One finger pulls a fan module out of a running server by this piece, while the thumb presses a latch housed in it.

Datum: mid-plane x = 0, outer face of the cover's lips at the module's inner end y = 0, steel shelf z = 0; mm.
- Room: shelf below and cover at z = 10.8 above; riser at y = 97.8, joined to the shelf by a bend of 0.8 inside radius. The shelf's front face is at y = 130.4 and the cover ends at y = 132. Nothing beyond y = 162.
- Shelf: holes for 2.9 x 9.5 screws at x = ±22, y = 112. Cover: a hole for a 3 x 8 screw at x = 0, y = 116.
- Latch: a lever 28.4 wide and 2 thick under the cover, to y = 146, with a hole 8 across at x = 0, y = 116. Its pivot, 3 across and 33.6 long, lies at y = 102, z = 9.3; the lever swings down 7.5°.
- Latch spring: 8 across, at y = 124.5, standing on z = 1.0, up to 16 N.
- Loads: 150 N outwards, 50 N down at the end.
- V-0; 100,000 a year.

Between shelf and cover there is just room for a tub that holds the lever. I mould it in PC-ABS V0, 34 wide and 10.8 high, so both sheets support it. Floor and walls are about 2.4 thick. The tub's lower edge at y = 98 has a chamfer of 1. Left sharp, it would bite 0.2 into the bend between shelf and riser, and the tub would not lie flat.

It ends at y = 156. Below the end hangs a lip 8 deep and 3 thick, with 22.6 for the finger between it and the steel face. A pull of 150 N at half its depth gives 12 MPa at the root. Pressed down with 50 N, the tub sees about 10 MPa where it leaves the shelf. The top slopes down at the end, to let the thumb reach the lever.

The pivot drops into a slot 3.4 wide that is open upwards. The cover closes it, so there is no pin to fit. A pocket in the floor seats the spring.

Three bosses, 6.6 across, take the screws. Everything draws up or down, without slides.

The model, in CadQuery:

```python
"""Handle. A tub for the latch, with a lip for a finger under its end; its underside is z = 0."""

from math import radians, tan
import cadquery as cq

HEIGHT = 64
T = 0.8
HANDLE_SCREW = (3, 8, 4.5)
GUARD_SCREW = (2.9, 9.5, 5.5)
HANDLE_SCREW_Y = 116
PILOT = 0.8
DRAFT = 0.6
FIT = 0.2
RISER_Y = 97
SHELF_Z = 52.4
HANDLE_W, HANDLE_T, HANDLE_Y, HANDLE_END = 34, 2.4, RISER_Y + T + FIT, 156
HANDLE_H, HANDLE_DROP, LIP_H, LIP_T = HEIGHT - T - SHELF_Z, 5, 8, 3
HANDLE_BOSS, RIB_T, RIB_H = 6.6, 1.4, 3
BEND_CHAMFER = 1
GUARD_SCREW_AT = (22, 112)
LEVER_END = 146
PIVOT_D = 3
PIVOT_Y = 102
PIVOT_Z = HEIGHT - T - PIVOT_D / 2
COIL_Y = 124.5
COIL_D = 8
COIL_Z = 53.4


def lean(height, angle=DRAFT):
    return height * tan(radians(angle))


def pilot(d, depth):
    """The hole for a thread-forming screw that comes down through z = 0."""
    r, mouth = PILOT * d / 2, d / 2 + 0.1
    return (
        cq.Workplane("XZ")
        .polyline([(0, 0), (mouth, 0), (r, r - mouth), (r - lean(depth), -depth), (0, -depth)])
        .close()
        .revolve(360, (0, 0, 0), (0, 1, 0))
    )


def pocket(width, length, y, z):
    """A rectangular pocket centred on y that widens by the draft from its floor at z."""
    grow = 2 * lean(HANDLE_H)
    return (
        cq.Workplane("XY", origin=(0, y, z))
        .rect(width, length)
        .workplane(offset=HANDLE_H)
        .rect(width + grow, length + grow)
        .loft(ruled=True)
    )


side, seat = HANDLE_W / 2, PIVOT_D / 2 + FIT
guard_screws = [(s * GUARD_SCREW_AT[0], GUARD_SCREW_AT[1]) for s in (-1, 1)]

tub = (
    cq.Workplane("XY", origin=(0, (HANDLE_Y + HANDLE_END) / 2, 0))
    .placeSketch(cq.Sketch().rect(HANDLE_W, HANDLE_END - HANDLE_Y).vertices().fillet(LIP_T / 2))
    .extrude(HANDLE_H, taper=DRAFT)
)
guard_bosses = cq.Workplane("XY").pushPoints(guard_screws).circle(HANDLE_BOSS / 2).extrude(HANDLE_H, taper=DRAFT)
ears = cq.Workplane("XY", origin=(0, GUARD_SCREW_AT[1], 0)).rect(2 * GUARD_SCREW_AT[0], HANDLE_BOSS - 1).extrude(HANDLE_T)
lip = (
    cq.Workplane("XY", origin=(0, HANDLE_END - LIP_T / 2, 0))
    .slot2D(HANDLE_W, LIP_T)
    .extrude(-LIP_H, taper=DRAFT)
    .faces("<Z")
    .edges()
    .fillet(1)
)
handle = tub.union(ears).union(guard_bosses).union(lip)

inside_y, inside_end = PIVOT_Y - seat, HANDLE_END - HANDLE_T
handle = handle.cut(
    pocket(HANDLE_W - 2 * HANDLE_T, inside_end - inside_y, (inside_y + inside_end) / 2, HANDLE_T)
)
# the pivot's slot, which the cover shuts
handle = handle.cut(pocket(HANDLE_W + 2, 2 * seat, PIVOT_Y, PIVOT_Z - SHELF_Z - seat))

slope = (
    cq.Workplane("YZ")
    .polyline([(LEVER_END, HANDLE_H), (HANDLE_END, HANDLE_H - HANDLE_DROP), (HANDLE_END, HANDLE_H)])
    .close()
    .extrude(side, both=True)
)
handle = handle.cut(slope)

boss = cq.Workplane("XY", origin=(0, HANDLE_SCREW_Y, 0)).circle(HANDLE_BOSS / 2).extrude(HANDLE_H, taper=DRAFT)
rib = cq.Workplane("XY", origin=(0, HANDLE_Y + 1, 0)).box(
    RIB_T, HANDLE_SCREW_Y - HANDLE_Y - 1, HANDLE_T + RIB_H, centered=(True, False, False)
)
handle = handle.union(boss).union(rib)

# the chamfer that clears the bend between shelf and riser; the wedge starts outside the tub
bend = (
    cq.Workplane("YZ")
    .polyline([
        (HANDLE_Y - BEND_CHAMFER, -BEND_CHAMFER),
        (HANDLE_Y + 2 * BEND_CHAMFER, -BEND_CHAMFER),
        (HANDLE_Y - BEND_CHAMFER, 2 * BEND_CHAMFER),
    ])
    .close()
    .extrude(side, both=True)
)
handle = handle.cut(bend)

handle = handle.cut(pilot(HANDLE_SCREW[0], HANDLE_SCREW[1] + 0.5).translate((0, HANDLE_SCREW_Y, HANDLE_H)))
for x, y in guard_screws:
    handle = handle.cut(pilot(GUARD_SCREW[0], HANDLE_H).rotate((0, 0, 0), (1, 0, 0), 180).translate((x, y, 0)))

coil = cq.Workplane("XY", origin=(0, COIL_Y, COIL_Z - SHELF_Z)).circle(COIL_D / 2 + FIT).extrude(HANDLE_T)
result = handle.cut(coil)
```
